Please design the upright that holds the upper edge of a service panel on a cleaning robot. There are four per robot, 3,200 a year.

Take the underside of the 8 mm steel tank plate as the datum. The post stands in a notch in the plate's rim, 25.2 mm wide, whose back lies 25.1 mm behind the post's front face; the post's foot is level with the datum. A water tank's flat underside lies 310 mm above the datum, and the post should reach it. The panel's back bears on the post's front face, and an M6 screw enters that face 287 mm above the datum. It is undone at every service, from outside only.

Someone leaning on the panel loads one post with 100 N at the screw, inward. The bay is dry but humid. Three posts stay for good; the fourth gets a separate foot, so that it can be taken out.

A post that fits a 25 mm notch and gives a flat face to a panel is a piece of square tube. I take 25 × 25 × 2.5 mm in S235, sawn to 310 mm, so that it reaches from the plate's underside to the tank. It welds to the plate or to a foot, and is powder-coated against the humid air.

The 100 N acts 279 mm above the plate's top, which makes 27.9 N m. With its rounded corners the tube's section modulus is about 1,400 mm³, so the stress is 20 MPa, and the post gives by about 0.2 mm. A thinner wall would carry that too, but 2.5 mm also gives the screw's thread insert a firm seat.

The tube can't be reached from behind, so the thread is a closed M6 rivet nut. It needs one 9 mm hole, 287 mm from the foot, through the front wall only. Sawing and one drilled hole are all the work, and all four posts are the same.

The model, in CadQuery:

```python
"""Post. Heights count from the floor under the robot: the datum, the plate's underside, lies at z = 289. The front face lies at y = 0 and looks along -y."""

import cadquery as cq

PLATE_TOP, PLATE_T = 297, 8  # the tank plate
BAY_TOP = 599
PANEL_SCREWS = [*[(bearing, 576) for bearing in (0, 50.5, -43, -80)], (58, 334)]  # bearing, height
PLATE_Z = PLATE_TOP - PLATE_T
POST = 25
POST_WALL = 2.5
POST_R = 4
INSERTS = {4: (7, 16), 5: (8, 16), 6: (9, 16), 8: (12, 20)}  # thread: diameter, length


def block(size, z0, z1, radius, at=(0, 0)):
    """An upright block with round corners."""
    return (
        cq.Workplane("XY", origin=(*at, z0))
        .rect(*size)
        .extrude(z1 - z0)
        .edges("|Z")
        .fillet(radius)
    )


top = BAY_TOP
screw_z = PANEL_SCREWS[0][1]

part = block((POST, POST), PLATE_Z, top, POST_R, (0, POST / 2))
part = part.cut(block((POST - 2 * POST_WALL,) * 2, PLATE_Z, top, POST_R - POST_WALL, (0, POST / 2)))
part = part.cut(
    cq.Workplane("XZ", origin=(0, 0, screw_z)).circle(INSERTS[6][0] / 2).extrude(-POST_WALL)
)

result = part
```
